The last planetary stage of a flapping drive turns a steel crank. This part carries that stage's planets and passes their torque to the crank. Distances run rearward from the shoulder of the crank's journal, on its axis.

- Crank end: four splines, 0.7 mm wide, within 1.95 mm diameter, 1.0 long from the shoulder, with a 0.1 end chamfer. The joint must have no play.
- A fixed bush ends 0.1 mm ahead of the shoulder.
- Three acetal planets, bore 1.3 and width 1.3, at 120° on a 2.7 mm radius, from 1.1 to 2.4 mm.
- The input sun gear starts at 1.1 mm; the disc behind it starts at 2.5 mm.
- The surrounding ring gear's tips stand at 4.3 mm radius.
- 970 rpm, greased; 27 mN m if a wing is caught.
- Yearly need: 20,000.

At 27 mN m each planet pushes with 27 / 2.7 / 3 = 3.3 N. That is low enough for pins moulded in one piece with the disc, which saves three steel pins and their pressing. PA6 suits the acetal planets as a running partner.

The pins are 1.2 mm thick, for 0.1 mm of play, and 1.4 long, which ends them 0.1 mm short of the next disc. The planet's middle lies 0.75 mm from the root, so the root bears 3.3 × 0.75 / 0.17 = 15 MPa.

The disc is 1.0 mm thick, as long as the splines, and 7 mm across, which clears the ring's tips by 0.8 mm. The splined hole is 0.04 mm tight on width and diameter. Its four loaded flanks bear 27 / (4 × 0.63 × 0.56 × 0.9) = 21 MPa. The pins' ends are chamfered by 0.15 mm so that the planets slip on.

CAD program (CadQuery, mm):

```python
"""Output carrier. It is pressed on the crank's splines, up to the journal's shoulder."""

import cadquery as cq

PRESS = 0.02                       # the splined hole is tight by twice this, on width and diameter
END_PLAY = 0.1
MODULE = 0.2
SUN_TEETH, PLANET_TEETH, PLANETS = 9, 18, 3
ORBIT = MODULE * (SUN_TEETH + PLANET_TEETH) / 2
FACE, PLANET_PIN = 1.3, 1.2
CARRIER_D = 7
OUTPUT_T = 1
JOURNAL_D, JOURNAL_PLAY, SPLINE_W = 2, 0.05, 0.7


def carrier(thickness):
    """A disc with three pins; z points rearward."""
    disc = cq.Workplane("XY").circle(CARRIER_D / 2).extrude(thickness)
    pins = (
        cq.Workplane("XY")
        .workplane(offset=thickness)
        .polarArray(ORBIT, 0, 360, PLANETS)
        .circle(PLANET_PIN / 2)
        .extrude(FACE + END_PLAY)
    )
    return disc.union(pins).faces(">Z").edges().chamfer(0.15)


def splines(length, tight=0.0):
    """Four splines on the end of the crank's journal."""
    width = SPLINE_W - tight
    return (
        cq.Workplane("XY")
        .rect(2 * JOURNAL_D, width)
        .extrude(length)
        .union(cq.Workplane("XY").rect(width, 2 * JOURNAL_D).extrude(length))
        .intersect(
            cq.Workplane("XY")
            .circle((JOURNAL_D - JOURNAL_PLAY - tight) / 2)
            .extrude(length)
        )
    )


result = carrier(OUTPUT_T).cut(splines(OUTPUT_T, 2 * PRESS))
```
